- Job: pulls a robot's arm up from inside a counterbalance cylinder; 36 kN at most, never a push.
- Datum: the canister's trunnion axis, measured along the cylinder.
- The barrel is free from 25 to 320 mm. The piston is 42 mm long, and its front 12 mm slip over the rod's end. An M16 screw holds it, and a 27 × 3 mm O-ring must seal inside it.
- At the other end a steel eye's flat face moves between 462 and 673 mm, and to 703 in a crash. An M20 stud joins it to the rod at 320 N m.
- Gland and lip seal suit 32 mm. The rod goes through them eye end first.
- A bellows grips the rod up to 18 mm from the eye's face.
- The shop's lathe takes no shaft much over 300 mm.
- Damp outside, oil inside; 400 a year.

**Length.** In a crash the piston's front must stay behind 320 mm: 703 + 12 − 320 = 395 mm at least. At the short end its rear must stay ahead of 25 mm: 462 − 30 − 25 = 407 mm at most. I take 400.

**Stock.** That is too long for the lathe. The rod is sawn from hardened and ground 32 mm shafting, which already has its running surface, and stands in the mill for its ends. It is then hard chromed. At 36 kN it sees about 98 MPa at its weakest, where the eye end's neck and flats lie round the M20 thread.

**Eye end.** An M20 thread takes the stud. Tightening it needs a spanner, so there are flats 27 mm across on the last 13 mm, outside the bellows. They lie on a 30 mm neck with a curved run-out, so no sharp edge touches the seal on the way through.

**Piston end.** An M16 thread, and a 27.2 mm groove for the O-ring, 4 mm from the end and so inside the piston's 12 mm seat.

The part in build123d (millimetres):

```python
"""Piston rod. Its z is not measured from the trunnion: it runs from the piston end, at 0, to the eye's face, at 400."""

import math
from collections import namedtuple
from build123d import *

X, Y, Z = Vector(1, 0, 0), Vector(0, 1, 0), Vector(0, 0, 1)
EYE = "eye"  # an outline's node is (a, b, corner radius), or (a, b, radius, EYE): a circle that the outline wraps
LEAD_IN = 0.8  # chamfer at the mouth of every seat that fits
EDGE_BREAK = 0.5  # chamfer on cut edges that a hand meets
METRIC = {3: (0.5, 3.4, 5.5, 2.5), 4: (0.7, 4.5, 7, 3), 5: (0.8, 5.5, 8.5, 4), 6: (1, 6.6, 10, 5), 8: (1.25, 9, 13, 6),
          10: (1.5, 11, 16, 8), 12: (1.75, 13.5, 18, 10), 16: (2, 17.5, 24, 14), 20: (2.5, 22, 30, 17)}
TAP_DRILL = {3: 2.5, 4: 3.3, 5: 4.2, 6: 5, 8: 6.8, 10: 8.5, 12: 10.2, 16: 14, 20: 17.5}
Seat = namedtuple("Seat", "at up d high cored fit beyond", defaults=(0, False, 0))  # a milled round: floor, open side, diameter, height, the cast hole in it
Groove = namedtuple("Groove", "at up d wide")  # in a bore: its lower flank, the side that the cutter comes from
Rim = namedtuple("Rim", "at up d inside", defaults=(False,))  # a round edge that is broken: that of a faced boss, or a recess's mouth
Drill = namedtuple("Drill", "at along d depth thread tapped pitch sink", defaults=(0, 0, 0, 0))
Screws = namedtuple("Screws", "d length grip spots along kind", defaults=("ISO4762",))  # spots: under the heads; grip: from there to the tapped piece
Turned = namedtuple("Turned", "outer inner", defaults=((),))  # (radius, z) with z rising


def point(place, *xyz):
    return (place * Pos(Vector(*xyz))).position


def way(place, direction):
    return point(place, direction) - place.position


def facing(at, z_dir, x_dir=None):
    x_dir = x_dir or (X if abs(Vector(z_dir).X) < 0.9 else Z)
    return Location(Plane(at, x_dir=x_dir - Vector(z_dir) * x_dir.dot(Vector(z_dir)), z_dir=z_dir))


O_GROOVE = (4, 2.4)
ROD_D = 32
PISTON_L = 42
ROD_L = 400
ROD_EYE_L = 60
PISTON_SEAT = 12
PISTON_RECESS = 20
ROD_NECK, ROD_RUN_OUT, ROD_FLATS = (30, 18), 10, (27, 13)  # a spanner holds the rod by flats outside the bellows; they lie on a neck, whose run-out leads it through the seal
ROD_RING_AT, HARD_WASHER = 4, {16: (17, 28, 2.5), 12: (13, 24, 2.5)}  # the O-ring's groove, from the rod's end; hardened washers for screws that bear on bronze or light alloy


def outline(nodes, grow=0.0):
    """A closed wire of lines and tangent arcs through nodes that run counter-clockwise, moved outward by grow."""
    unit = lambda a: Vector(math.cos(a), math.sin(a))
    spots = [(Vector(n[0], n[1]), n[2] if EYE in n else 0) for n in nodes]
    normals = [math.atan2((b - a).Y, (b - a).X) - math.acos((ra - rb) / (b - a).length) for (a, ra), (b, rb) in zip(spots, spots[1:] + spots[:1])]
    bends = []
    for node, (centre, r), before, after in zip(nodes, spots, normals[-1:] + normals, normals):
        turn = (after - before) % math.tau
        if not r:
            turn -= math.tau * (turn > math.pi)
            r = math.copysign(node[2], turn)
            centre -= unit(before + turn / 2) * ((r or -grow) / math.cos(turn / 2))
        bends.append([centre + unit(before + turn * f) * (r + grow) for f in (0, 0.5, 1)] if r else [centre])
    edges = []
    for bend, following in zip(bends, bends[1:] + bends[:1]):
        if len(bend) > 1:
            edges.append(Edge.make_three_point_arc(*bend))
        edges.append(Edge.make_line(bend[-1], following[0]))
    return Wire(edges)


def box_nodes(a0, b0, a1, b1, r=0):
    return [(a0, b0, r), (a1, b0, r), (a1, b1, r), (a0, b1, r)]


def slab(plane, nodes, start, end, edge=(0, 0), grow=0.0, to=None, draft=0, parting=None):
    """An outline drawn out along a plane's normal, to another outline if given, with rounded end edges, and draft away from a parting."""
    parting = start if parting is None else parting
    levels = sorted({start, end, *([parting] if draft and min(start, end) < parting < max(start, end) else [])}, reverse=start > end)
    wires = [plane.offset(h) * outline(to if to and h == end else nodes, grow - abs(h - parting) * math.tan(math.radians(draft))) for h in levels]
    solid = Solid.make_loft(wires, ruled=True) if to or draft else Solid.extrude(Face(wires[0]), plane.z_dir * (end - start))
    for h, r in zip((start, end), edge):
        if r:
            solid = solid.fillet(r, [e for e in solid.edges() if all(abs(plane.to_local_coords(e @ t).Z - h) < 1e-3 for t in (0, 0.5))])
    return solid


def plan(nodes, z0, z1, **more):
    return slab(Plane.XY, nodes, z0, z1, **more)


def lathed(nodes, place=Location()):
    """A section of (radius, z, corner radius) revolved about a place's z."""
    return Solid.revolve(Plane.XZ * Face(outline([(*n, 0)[:3] for n in nodes])), 360, Axis.Z).moved(place)


def rod(at, along, d, length, edge=0, draft=0):
    """A round boss from a point, its far edge rounded."""
    return lathed([(0, 0), (d / 2, 0), (d / 2 - length * math.tan(math.radians(draft)), length, edge), (0, length)], facing(at, along))


def tube(bore, od, z0, z1, place=Location()):
    return lathed(box_nodes(bore / 2, z0, od / 2, z1), place)


def room_of(feature):
    """What a seat, a groove, a broken edge or a drilled hole takes away."""
    if isinstance(feature, Rim):
        r, out = feature.d / 2, -1 if feature.inside else 1
        return lathed([(r + out * EDGE_BREAK, -2 * EDGE_BREAK), (r + out * EDGE_BREAK, EDGE_BREAK), (r - out * 2 * EDGE_BREAK, EDGE_BREAK)][::out], facing(feature.at, feature.up))
    if isinstance(feature, Groove):
        return rod(feature.at, feature.up, feature.d, feature.wide)
    if isinstance(feature, Seat):
        r, high = feature.d / 2, feature.high
        mouth = [(r, high - LEAD_IN), (r + LEAD_IN, high)] if feature.fit else [(r, high)]
        return lathed([(0, 0), (r, 0), *mouth, (0, high)], facing(feature.at, feature.up))
    r, major = feature.d / 2, feature.thread / 2
    mouth = [(major, 0), (major, feature.tapped), (r, feature.tapped)] if major else [(feature.sink / 2, 0), (r, feature.sink / 2 - r)] if feature.sink else [(r, 0)]
    return lathed([(0, 0), *mouth, (r, feature.depth), (0, feature.depth + 0.6 * r)], facing(feature.at, feature.along))


def machined(blank, *features):
    """A blank with its seats milled and its holes drilled."""
    with BuildPart() as piece:
        add(blank)
        for group in features:
            add([room_of(f) for f in group], mode=Mode.SUBTRACT)
    return piece.part


def thread(at, along, d, tapped, pitch=0):
    """A blind tapped hole, drilled three pitches deeper; a fine pitch is named."""
    return Drill(Vector(at), along, d - pitch if pitch else TAP_DRILL[d], tapped + math.ceil(3 * (pitch or METRIC[d][0])), d, tapped, pitch)


def tapped(screws):
    return [thread(p + screws.along * screws.grip, screws.along, screws.d, math.ceil(screws.length - screws.grip + 2 * METRIC[screws.d][0])) for p in screws.spots]


def within(place, screws):
    """Screws as they lie in the coordinates of a piece that stands at a place."""
    back = place.inverse()
    return screws._replace(spots=[point(back, p) for p in screws.spots], along=way(back, screws.along))


def turned(shape):
    inner = shape.inner or [(0, shape.outer[0][1]), (0, shape.outer[-1][1])]
    return lathed([*shape.outer, *reversed(inner)])


def steps(*rounds, start=0, ends=(LEAD_IN, LEAD_IN), inside=False):
    """A turned contour from (diameter, z at its end) steps, with a chamfer at each end, and at the end of a step that names one. A chamfer is one size, or (across, along)."""
    points, sign = [], 1 if inside else -1
    for k, (d, end, *own) in enumerate(rounds):
        chamfers = (0 if k else ends[0], ends[1] if k == len(rounds) - 1 else (*own, 0)[0])
        (a0, l0), (a1, l1) = (c if isinstance(c, tuple) else (c, c) for c in chamfers)
        points += [*([(d / 2 + sign * a0, start)] if a0 else []), (d / 2, start + l0), (d / 2, end - l1), *([(d / 2 + sign * a1, end)] if a1 else [])]
        start = end
    return points


CAN_AXIS = facing((0, 0, 0), X, Y)
ROD_END, PISTON_GRIP = -ROD_EYE_L - ROD_L, PISTON_L - PISTON_SEAT - PISTON_RECESS + HARD_WASHER[16][2]
PISTON_SCREWS = Screws(16, 40, PISTON_GRIP, [X * (ROD_END - PISTON_GRIP)], X)
STUD_L = 50  # M20 stud between the rod and its eye, whose milled faces are drawn together at 320 N m: 100 kN, against a pull of 36 at most
PISTON_ROD = Turned(steps((ROD_D, ROD_L), ends=(0.5, 0)))
ROD_GROOVE = (ROD_D - 2 * O_GROOVE[1], ROD_RING_AT, ROD_RING_AT + O_GROOVE[0])
ROD_HOLES = [thread(Z * ROD_L, -Z, 20, STUD_L / 2 + 4), *tapped(within(CAN_AXIS * Pos(0, 0, ROD_END), PISTON_SCREWS))]

(groove, start, end), (flats, long), neck = ROD_GROOVE, ROD_FLATS, ROD_NECK[0] / 2
floor = ROD_L - long - ROD_RUN_OUT
with BuildPart() as shaft:
    add(turned(PISTON_ROD))
    add([tube(groove, ROD_D + 2, start, end), lathed([(neck, floor, ROD_RUN_OUT), (ROD_D, floor), (ROD_D, ROD_L + 1), (neck, ROD_L + 1)])], mode=Mode.SUBTRACT)
    add([plan(box_nodes(-ROD_D, flats / 2, ROD_D, ROD_D), ROD_L - long, ROD_L + 1).rotate(Axis.Z, a) for a in (0, 180)], mode=Mode.SUBTRACT)

result = machined(shaft.part, ROD_HOLES)
```
